Inside a sealed battery pod, something must keep the pack 60 mm from the rear cap and stop it turning. The space between them holds the pack's plug and its slack leads.

Datum: pod axis, y up.

- Pod bore 95.25 mm; the cap's sealed zone is beyond this part.
- Cap end face: M3 threads at y ±41.5. Inside it is a pocket 70 mm wide and 25 mm deep.
- Pack face: two 5.6 mm holes, 5 mm deep, at 42.5 mm radius, 45° either side of the top.
- Plug on the pack: 42 x 16 mm, 23 mm high, centred on y 18, with ears 58 mm wide.
- Two 7.5 mm leads lie in one loop of 24 mm radius. Fingers must lay them in as the pack closes up.
- The pack weighs 2.65 kg; allow 80 N along the axis. A sponge cushion at its far end, squeezed from 6 to 4 mm, keeps it pressed against this part.
- Dry, up to 70 °C.
- 30 a year.

A plain ring does the spacing: 60 mm long and 94.4 mm outside, so it slides in the bore. Its 76 mm bore passes the plug's ears, whose corners reach 36.4 mm from the axis. The lead loop needs more length than the ring has and runs on into the cap's pocket.

I print it in PA12. It insulates, it needs no mould, and its cross cuts and pegs come out in one go.

Two windows of 50 x 44 mm, left and right, let fingers guide the leads. The wall is 9.2 mm thick, so 80 N hardly loads what remains between them.

The M3 screws to the cap sit deep in the ring. A 7 mm channel runs from the pack end to within 5 mm of the cap and takes head and driver. Two pegs, 4 mm long and tapered from 5 to 4 mm, enter the pack's holes. They find their way in blind and keep the pack from twisting its leads.

The part in build123d (millimetres):

```python
"""Pack holder. Keeps the pack off the rear cap, with room for its plug and one loop of the socket's leads, which fingers lay in through the windows. z = 0 bears on the pack."""

import math
from build123d import *

SIDES = (1, -1)
CLEAR = {2: 2.4, 2.2: 2.6, 2.9: 3.4, 3: 3.4, 4: 4.5, 4.2: 4.5, 5: 5.5, 8: 9}  # clearance holes
LEAD_IN = 0.5
SLOT_R = 8
HEAD_ROOM = {3: 7, 4: 9, 5: 11}
POD_LENGTH = 360
SPIGOT_LENGTH = 33
PACK_LENGTH = 230
HOLDER_D, HOLDER_BORE, HOLDER_SCREW_R, HOLDER_SEAT, HOLDER_WINDOW = 94.4, 76, 41.5, 5, (50, 44)
PEG_D, PEG_H, PEG_R, PEG_ANGLES = 5, 4, 42.5, (45, 135)
CUSHION_GAP = 4
HOLDER_LENGTH = POD_LENGTH - 2 * SPIGOT_LENGTH - PACK_LENGTH - CUSHION_GAP


def bar(start, end, width):
    """A round-ended strip from one point to another."""
    with BuildSketch() as strip:
        SlotCenterPoint((Vector(start) + Vector(end)) / 2, end, width)
    return strip.sketch


def polar(radius, angle):
    return radius * math.cos(math.radians(angle)), radius * math.sin(math.radians(angle))


DOWN = (Align.CENTER, Align.CENTER, Align.MAX)
UP = (Align.CENTER, Align.CENTER, Align.MIN)
HOLDER_HOLES = [polar(HOLDER_SCREW_R, 90 * s) for s in SIDES]
PEGS = [polar(PEG_R, a) for a in PEG_ANGLES]

head = HEAD_ROOM[3] / 2
with BuildPart() as holder:
    Cylinder(HOLDER_D / 2, HOLDER_LENGTH, align=UP)
    chamfer(holder.edges().filter_by(GeomType.CIRCLE), 2 * LEAD_IN)
    Hole(HOLDER_BORE / 2)
    with BuildSketch(Plane.YZ):
        with Locations((0, HOLDER_LENGTH / 2)):
            RectangleRounded(*HOLDER_WINDOW, SLOT_R)
    extrude(amount=HOLDER_D, both=True, mode=Mode.SUBTRACT)
    extrude(bar(*HOLDER_HOLES, 2 * head), HOLDER_LENGTH - HOLDER_SEAT, dir=(0, 0, 1), mode=Mode.SUBTRACT)
    with Locations(*HOLDER_HOLES):
        Hole(CLEAR[3] / 2)
    with Locations(*PEGS):
        Cone(PEG_D / 2 - LEAD_IN, PEG_D / 2, PEG_H, align=DOWN)

result = holder.part
```
